- The removable right side of a robot's shoulder fork. It carries the support bearing and lets the cables into the arm.
- Datum: shoulder axis (x forward, z up) and the arm's middle plane; distances to the right of that plane.
- Column: joint face at 55 mm. Four M6 threads at (-73, -160), (17, -160), (-77, -126), (15, -128). Two 6 mm pins, a round one at (-85, -143) and a diamond one at (25, -144), each standing out 8 mm.
- Bearing 130 x 146 x 8, from 46 to 54 mm. Its inner ring slides on.
- A motor 80 mm across stands through the bearing to 74 mm, with a cable loop beside it. The cables come up through an opening in the column's joint face, between the bolts: x from -51 to 1, z from -166 to -119.
- Outside: a plastic cover seats at 72 mm on M4 screws at (0, 69), (13, -108), (-69, -106); one M4 earth screw.
- Room: 95 mm round the axis above it; inside, the arm's hub turns with its face at 54 mm; below, flush with the column, whose sill lies at z = -172. On the sill at x = -25, 86 mm out, stands a stop pin 23 mm wide with its boss and 6 mm high, which the cheek passes as it goes on.
- Bearing load 3.3 kN in hard running.
- A 5 mm mastering key checks zero at the rim behind the axis.
- 300 a year.

This is a plate that stands on its foot and is loaded at its top. I sand-cast it in A356 and mill both faces, which makes it 17 mm thick between column and cover.

The journal is 129.94 mm across and 8 mm wide, with a 136 mm shoulder that stands 1 mm proud, so the bearing's ring meets a narrow land. A 122 mm bore leaves about 21 mm round the motor for the cable loop and a 4 mm journal wall. A slot 52 mm wide, open below, lets the cables up between the bolts.

At the joint the load makes 3.3 kN × 0.143 m = 470 Nm. Friction under the four M6 holds 4 × 10 kN × 0.15 × 48 mm = 290 Nm of it. The pins, 110 mm apart, take the rest with 1.6 kN each, and the round one can take the 3.3 kN itself as well. On the diamond pin's 1.3 mm land that is about 155 MPa in the aluminium.

Two M5 jacking threads push the cheek off its pins and out of the bearing. The key's notch is milled into the rim.

The bottom edge is milled to 171 mm below the axis, 1 mm clear of the column's sill. Left as cast, it would clear the sill by only 0.35 mm at the joint. A sand casting varies by more than that, so the cheek could foul the sill and not go onto its pins. The edge is cut from the joint side, like the pins' holes.

CAD program (CadQuery, mm):

```python
"""Bearing cheek. The shoulder axis lies at x = 25, z = 400; y = 0 is the arm's middle plane, and the right of it is negative."""

import math
import cadquery as cq

SHOULDER_X, SHOULDER_Z = 25, 400
A2_BORE, A2_WIDTH = 130, 8  # support bearing
A2_JOURNAL = A2_BORE - 0.06  # the middle of f7
PITCH = {4: 0.7}
CLEAR = {6: 6.6}
COLUMN_ROWS = [(215, -101, 101, 101, 2), (232, -101, 100, 102, 2), (260, -90, 82, 105, 2.5), (290, -72, 61, 112, 4.2), (312, -64, 60, 119, 5.5),
               (338, -60, 80, 125, 6.5), (368, -59, 102, 129, 7), (400, -59, 109, 130, 7), (484, -59, 109, 130, 7)]
CHEEK_R = 84
CHEEK_Y = 55
SILL_Z = 228
COVER_Y = 72
CHEEK_BOLTS, CHEEK_DOWELS = [(-48, 240), (42, 240), (-52, 274), (40, 272)], [(-60, 257), (50, 256)]
CHEEK_JACKS = [(-38, 257), (35, 256)]
COLUMN_COVER_SCREWS = [(25, 469), (38, 292), (-44, 294)]
HUB_Y = 54
EARTH_SCREW = (30, 322)
LEAD_IN = 0.5


def section(z, x0, x1, half_y, n, slope):
    """A full oval across z. n: 2 an ellipse, 6 nearly square. Both halves lean in from the parting by the draft."""
    x, half, edges = (x0 + x1) / 2, (x1 - x0) / 2, []
    for high in (half_y, -half_y):
        lean = min(slope * half_y, 0.6 * half)
        turns = [k * math.pi / 400 for k in range(401)]
        rise = [abs(math.sin(t)) ** (2 / n) if 0 < k < 400 else 0 for k, t in enumerate(turns)]
        fine = [(x + (half - lean * r) * math.copysign(abs(math.cos(t)) ** (2 / n), math.cos(t)), high * r) for t, r in zip(turns, rise)]
        run = [0]
        for a, b in zip(fine, fine[1:]):
            run.append(run[-1] + math.dist(a, b))
        points = [fine[0]]
        for k in range(1, 12):
            s = run[-1] * k / 12
            i = sum(r <= s for r in run) - 1
            t = (s - run[i]) / (run[i + 1] - run[i])
            points.append(tuple(a + (b - a) * t for a, b in zip(fine[i], fine[i + 1])))
        points.append(fine[-1])
        ways = [cq.Vector(-lean, way * high, 0).normalized() * (run[-1] / 12) for way in (1, -1)]
        edges.append(cq.Edge.makeSpline([cq.Vector(*p, z) for p in points], tangents=ways, parameters=list(range(13)), scale=False))
    return cq.Wire.assembleEdges(edges)


def barrel(row, depth):
    """The rows that close an end as a barrel with eased edges."""
    z, x0, x1, half_y, n = row
    x, half = (x0 + x1) / 2, (x1 - x0) / 2
    return [(z + depth * (1 - math.sqrt(1 - f * f)), x - half * f, x + half * f, half_y * (1 - 0.35 * (1 - f) ** 3), n)
            for f in (0.12, 0.2, 0.3, 0.4, 0.5, 0.6, 0.7, 0.8, 0.87, 0.93, 0.97, 0.99)]


def even(rows, count=24):
    """Rows at even steps, on curves that pass through the given ones and never overshoot them."""
    steps = [math.hypot(b[0] - a[0], max(abs(v - u) for u, v in zip(a[1:4], b[1:4]))) for a, b in zip(rows, rows[1:])]
    rates = [[(v - u) / h for u, v in zip(a, b)] for a, b, h in zip(rows, rows[1:], steps)]
    slopes = [rates[0], *([2 * p * q / (p + q) if p * q > 0 else 0 for p, q in zip(a, b)] for a, b in zip(rates, rates[1:])), rates[-1]]
    out = []
    for i in range(count):
        s, k = i * sum(steps) / (count - 1), 0
        while k < len(steps) - 1 and s > steps[k]:
            s, k = s - steps[k], k + 1
        t, h = s / steps[k], steps[k]
        out.append([(1 + 2 * t) * (1 - t) ** 2 * a + t * (1 - t) ** 2 * h * p + t * t * (3 - 2 * t) * b + t * t * (t - 1) * h * q
                    for a, b, p, q in zip(rows[k], rows[k + 1], slopes[k], slopes[k + 1])])
    return out


def column_skin(draft=1.5):
    """A smooth solid through the rows, closed at the top as a barrel."""
    rows = COLUMN_ROWS[:-1] + barrel(COLUMN_ROWS[-1], -CHEEK_R)[::-1]
    return cq.Solid.makeLoft([section(*row, math.tan(math.radians(draft))) for row in even(rows)])


def side(y, x=0, z=0):
    """A workplane across y that looks out to the right of the arm."""
    return cq.Workplane("XZ", origin=(x, -y, z))


# plate between the joint face and the cover face, clear of the sill
slab = cq.Workplane(origin=(0, -COVER_Y, SILL_Z + 1)).box(300, COVER_Y - CHEEK_Y, 300, centered=(True, False, False))
cheek = cq.Workplane(obj=column_skin()).intersect(slab)

# shoulder and bearing journal
shoulder = (
    side(CHEEK_Y, SHOULDER_X, SHOULDER_Z)
    .circle((A2_BORE + 6) / 2)
    .extrude(HUB_Y - CHEEK_Y)
    .faces(">Y").edges()
    .chamfer(LEAD_IN)
)
journal = side(HUB_Y, SHOULDER_X, SHOULDER_Z).circle(A2_JOURNAL / 2).extrude(-A2_WIDTH)
cheek = cheek.union(shoulder.union(journal))

# harness way, with a lead-in on both edges of the journal end
harness_way = side(HUB_Y - A2_WIDTH - 1, SHOULDER_X, SHOULDER_Z).circle(122 / 2).extrude(30)
cheek = cheek.cut(harness_way).faces(">Y").edges().chamfer(LEAD_IN)

# window, open at the bottom
window = (
    cq.Workplane(origin=(0, -65, (SILL_Z - 14 + 304) / 2))
    .box(52, 60, 304 - (SILL_Z - 14))
    .edges("|Y")
    .fillet(10)
)
cheek = cheek.cut(window)

# bolts, jacking threads, cover screws and earth screw
cheek = (
    cheek.copyWorkplane(side(COVER_Y))
    .pushPoints(CHEEK_BOLTS)
    .hole(CLEAR[6])
    .copyWorkplane(side(COVER_Y))
    .pushPoints(CHEEK_JACKS)
    .hole(5)
    .copyWorkplane(side(COVER_Y))
    .pushPoints([*COLUMN_COVER_SCREWS, EARTH_SCREW])
    .cboreHole(4 - PITCH[4], 4, 9, 9 + 2 * PITCH[4])
)

# dowels and A2 mastering notch
notch = cq.Sketch().rect(12, 5).vertices().fillet(0.44 * 5)
cheek = (
    cheek.copyWorkplane(side(CHEEK_Y))
    .pushPoints(CHEEK_DOWELS)
    .circle(6 / 2)
    .cutBlind(9)
    .copyWorkplane(side(CHEEK_Y, SHOULDER_X - CHEEK_R, SHOULDER_Z))
    .placeSketch(notch)
    .cutBlind(8)
)

result = cheek
```
